- One sheet of the stator stack, 50 mm long, in a servo motor that runs at up to 200 Hz.
- Rotor inside it: 76 mm in diameter, eight magnet poles, about 0.75 T in the gap. Leave 1 mm of air.
- Housing round it: aluminium, bored 118 H7, put on hot. It must still grip the stack at 140 °C.
- Twelve coils, one to a tooth, each of 95 turns of 0.6 mm wire, laid by a needle that needs a way in 2.4 mm wide.
- A 3 mm radial pin reaches 2 mm inside the 118 mm circle and locks the stack against turning. It should lock it lengthwise as well.
- 600,000 sheets a year.

At 600,000 a year only stamping makes sense. M400-50A at 0.5 mm is ordinary motor sheet and copes with 200 Hz. Bore and outline are cut in one stroke, so they are concentric.

The outside is 118.2 mm. Aluminium gains about 0.00136 mm a kelvin on steel here, so 0.2 mm of interference survives to 140 °C in the widest bore. The bore is 78 mm.

Teeth 10.5 mm wide carry 0.75 × 20.4/10.5 = 1.5 T. The ring behind the slots is 5.8 mm at its thinnest, and half a pole's flux passes through it. The slot holds two coil sides at roughly 36% copper, which leaves room for the needle.

The pin's notch is 3 mm wide and lies behind a tooth, where the ring is deeper. Since 120 degrees is a whole number of teeth, blocks of sheets can be turned by it, and their solid rims then close the notch at both ends.

The model, in build123d:

```python
"""Stator lamination."""

import math
from build123d import *

PIN_D = 3
PIN_IN = 2
STATOR_D, STATOR_BORE = 118, 78
STATOR_SHRINK = 0.2  # the housing goes on at 160 C, and in the widest H7 bore still grips at 140 C
SHEET_T = 0.5
TEETH, TOOTH_W, TOOTH_TIP, TOOTH_ROOT = 12, 10.5, 41.2, 51.5
MOUTH_W = 2.4
MOUTH_TO = 40.4


def lean(height, degrees):
    """What a wall with this draft moves in over this height."""
    return height * math.tan(math.radians(degrees))


def polar(radius, degrees):
    return radius * math.cos(math.radians(degrees)), radius * math.sin(math.radians(degrees))


def turned(x, y, degrees):
    return polar(math.hypot(x, y), math.degrees(math.atan2(y, x)) + degrees)


def rounded(corners):
    """Each corner as the points where its edges end: one if it is sharp, or the start, middle and end of its arc."""
    spots = []
    for before, corner, after in zip(corners[-1:] + corners[:-1], corners, corners[1:] + corners[:1]):
        here = Vector(corner[:2])
        if len(corner) == 2:
            spots.append([here])
            continue
        a, b = (Vector(before[:2]) - here).normalized(), (Vector(after[:2]) - here).normalized()
        half, r = math.acos(a.dot(b)) / 2, corner[2]
        spots.append([here + a * (r / math.tan(half)), here + (a + b).normalized() * (r / math.sin(half) - r), here + b * (r / math.tan(half))])
    return spots


def outline(corners, plane=Plane.XZ):
    """A face through corners (a, b); a third number rounds that corner."""
    spots = rounded(corners)
    lines = [Edge.make_line(a[-1], b[0]) for a, b in zip(spots, spots[1:] + spots[:1])]
    arcs = [Edge.make_three_point_arc(*spot) for spot in spots if len(spot) == 3]
    with BuildSketch(plane) as sketch:
        make_face(lines + arcs)
    return sketch.sketch


def slot_corners(turn):
    """The slot that follows the tooth at this angle, from inside the bore round its two flanks."""
    half = 180 / TEETH
    at = lambda x, y, angle, *r: (*turned(x, y, turn + angle), *r)
    flank = lambda s: [at(STATOR_BORE / 2 - 2, -s * MOUTH_W / 2, half), at(MOUTH_TO, -s * MOUTH_W / 2, half),
                       at(TOOTH_TIP, s * TOOTH_W / 2, half - s * half, 0.5), at(TOOTH_ROOT, s * TOOTH_W / 2, half - s * half, 0.5)]
    return [*flank(1), at(TOOTH_ROOT, lean(TOOTH_ROOT, half), 0), *reversed(flank(-1))]


PIN_NOTCH = [(x * PIN_D / 2, STATOR_D / 2 + y) for x, y in ((1, 0.5), (-1, 0.5), (-1, -PIN_IN - 0.2), (1, -PIN_IN - 0.2))]

with BuildPart() as lamination:
    with BuildSketch():
        Circle((STATOR_D + STATOR_SHRINK) / 2)
        Circle(STATOR_BORE / 2, mode=Mode.SUBTRACT)
        with PolarLocations(0, TEETH):
            add(outline(slot_corners(0), Plane.XY), mode=Mode.SUBTRACT)
        add(outline(PIN_NOTCH, Plane.XY), mode=Mode.SUBTRACT)
    extrude(amount=SHEET_T)

result = lamination.part
```
